- Holds the hinge pin of a switchboard door, and stops the door at 90°.
- Datum: the pin's upright axis; x right, y back.
- Pin: 6 mm, a dowel or a longer rod, which must sit fast.
- Mounting sheet: 1.9 mm steel, its face at y 16. It may end 7 mm left of the axis, so only what lies further left can be used.
- Door shut: it lies to the left; its skin's inner face is at y -7.1, its hinge-side flange's inner face at x 6.5.
- Door open at 90°: that flange's inner face is at y 6.5, from x -13.5 to 9. It should rest there.
- Height: in the tightest place 6 mm, between a plinth and the door's underside.
- Load: the heaviest door, 11 kg of sheet and 2 kg of lock, rests on its lower lug: 13 x 9.81 = 128 N.
- Damp room; 1,700 a year.

The lug reaches 16 mm out from thin sheet, holds a pin and acts as the door's stop. All of that fits into one flat outline, so I laser-cut it from 4.76 mm mild steel and weld it on edge-first. That thickness goes into the 6 mm under the door with 1.2 mm to spare.

The pin hole is reamed to 5.98 mm, so the 6 mm pin is a press fit. Round it the eye has a radius of 6.1 mm, which clears the door's flange by 0.4 and its skin by 1 mm. Against the damp the lug is painted together with its sheet after welding, with the pin hole plugged.

From the eye an arm runs left and meets the sheet over 63 mm, from x -17 to -80. This long weld spreads the load. The neck beside it is 12.6 mm wide and bends under the door's weight with 128 x 17 / (12.6 x 4.76² / 6) = 46 MPa.

The neck's rear edge lies at y 6.5. There the open door's flange lands flat, and the 2 mm radius at the foot of the step stays 1.5 mm clear of the flange's end.

The model, in CadQuery:

```python
"""Hinge lug. The origin is its pin. The door's right flange lands on the arm when it stands square."""

import cadquery as cq

THICK = 4.76
TIGHT = 0.02  # holes for pressed pins and bushes are reamed so much under size
EYE = 6.5
HINGE_PIN = 6
PIVOT_Y = 16
hole = HINGE_PIN - TIGHT
eye_radius = EYE - 0.4
# the arm's sloping edge runs towards (-30, -EYE) and stops at the flat under the eye
slope_end = -30 - 50 * (EYE - eye_radius) / (PIVOT_Y - 6 + EYE)

lug = (
    cq.Workplane("XY")
    .moveTo(0, -eye_radius)
    .threePointArc((eye_radius, 0), (0, eye_radius))
    .lineTo(-3, eye_radius)
    .lineTo(-3, EYE)
    .lineTo(-17, EYE)
    .lineTo(-17, PIVOT_Y)
    .lineTo(-80, PIVOT_Y)
    .lineTo(-80, PIVOT_Y - 6)
    .lineTo(slope_end, -eye_radius)
    .close()
    .extrude(THICK)
    .edges(cq.selectors.NearestToPointSelector((-17, EYE, THICK / 2)))
    .fillet(2)
    .faces(">Z")
    .workplane(origin=(0, 0, 0))
    .hole(hole)
)

result = lug
```
